- Holds the foot of a coiled clock gong firmly, away from the movement's back plate, so that it rings.
- The gong is flat spring steel wire, 1 mm thick and 2.7 wide, about 12 g in all. Its foot is straight and is to be held over 7 to 8 mm.
- Datum: a point on the back plate's outer face. The wire's centreline passes within 0.2 mm of the point above it, sloping 12.5 degrees to the horizontal, downward to the right as seen from the door, away from the plate's nearest upright edge. Its width lies from 6.8 to 9.5 mm above the plate.
- The plate is 2.5 mm brass and may be tapped. Nothing may project on its far side.
- The plate's nearest upright edge is 8 mm away. There is 13 mm of depth before the door.
- Gong and block must come off together.
- Seen through the door's glass. 300 a year.

A gong loses its ring through any looseness at the foot, so I want a solid block with the wire soldered in. It is milled from C360 brass bar, 8 × 14.5 mm and 9.5 high, which brings its top level with the wire's outer edge.

The slot is cut straight across the top at 12.5 degrees, 1.1 mm wide and 2.7 deep. That leaves 0.05 mm each side of the wire for solder, and its floor sets the gong 6.8 mm off the plate.

Two M2 screws, 4.4 mm above and below the centre, hold the block and keep it from turning. Their heads, 1.6 mm high, sit in wells 4.2 mm across and 1.6 deep, and lie level with the top. From there M2 × 10 screws reach 2.1 mm into the plate. A standard one may be 0.29 mm longer, and still ends 0.1 mm inside the plate; from wells 2 mm deep it would project 0.29 mm on the far side, which is not allowed. At least 1.5 mm of brass stays between each well and the slot. The 8 mm width keeps the block inside the plate's edge.

CAD program (CadQuery, mm):

```python
"""Gong block. The brief's datum point is at BLOCK_AT on z = 0, the plate's outer face; +z points away from the plate, +y up."""

from math import cos, radians, sin
import cadquery as cq


def polar(centre, r, angle):
    return centre[0] + r * cos(radians(angle)), centre[1] + r * sin(radians(angle))


def offset_by(origin, angle, x, y):
    """The point (x, y) of a frame that stands at origin, turned by angle."""
    return polar(polar(origin, x, angle), y, angle + 90)


BACK_OUT = 18.5
GONG_AT = (0, 52)
GONG_R = 30
GONG_T = 1
GONG_W = 2.7
GONG_X = 25.3
GONG_TURN, GONG_LEAD = 77.5, 41
BLOCK_AT, BLOCK_W, BLOCK_H, BLOCK_SCREW = (-30, 89.5), 8, 14.5, 4.4
BLOCK_SCREWS = [polar(BLOCK_AT, BLOCK_SCREW, turn) for turn in (90, -90)]

GONG_START = offset_by(GONG_AT, GONG_TURN, GONG_R, GONG_LEAD)
BLOCK_T, BLOCK_SLOT, BLOCK_WELL, BLOCK_SINK = GONG_X + GONG_W - BACK_OUT, GONG_T + 0.1, 4.2, 1.6  # deeper wells would let the longest M2 x 10 through the plate

slot = (
    cq.Workplane("XY", origin=(*GONG_START, BLOCK_T))
    .transformed(rotate=(0, 0, GONG_TURN - 90))
    .rect(3 * BLOCK_W, BLOCK_SLOT)
    .extrude(-GONG_W)
)

block = (
    cq.Workplane("XY", origin=(*BLOCK_AT, 0))
    .box(BLOCK_W, BLOCK_H, BLOCK_T, centered=(True, True, False))
    .faces(">Z")
    .workplane(origin=(0, 0, 0))
    .pushPoints(BLOCK_SCREWS)
    .cboreHole(2.2, BLOCK_WELL, BLOCK_SINK)
    .cut(slot)
)

result = block
```
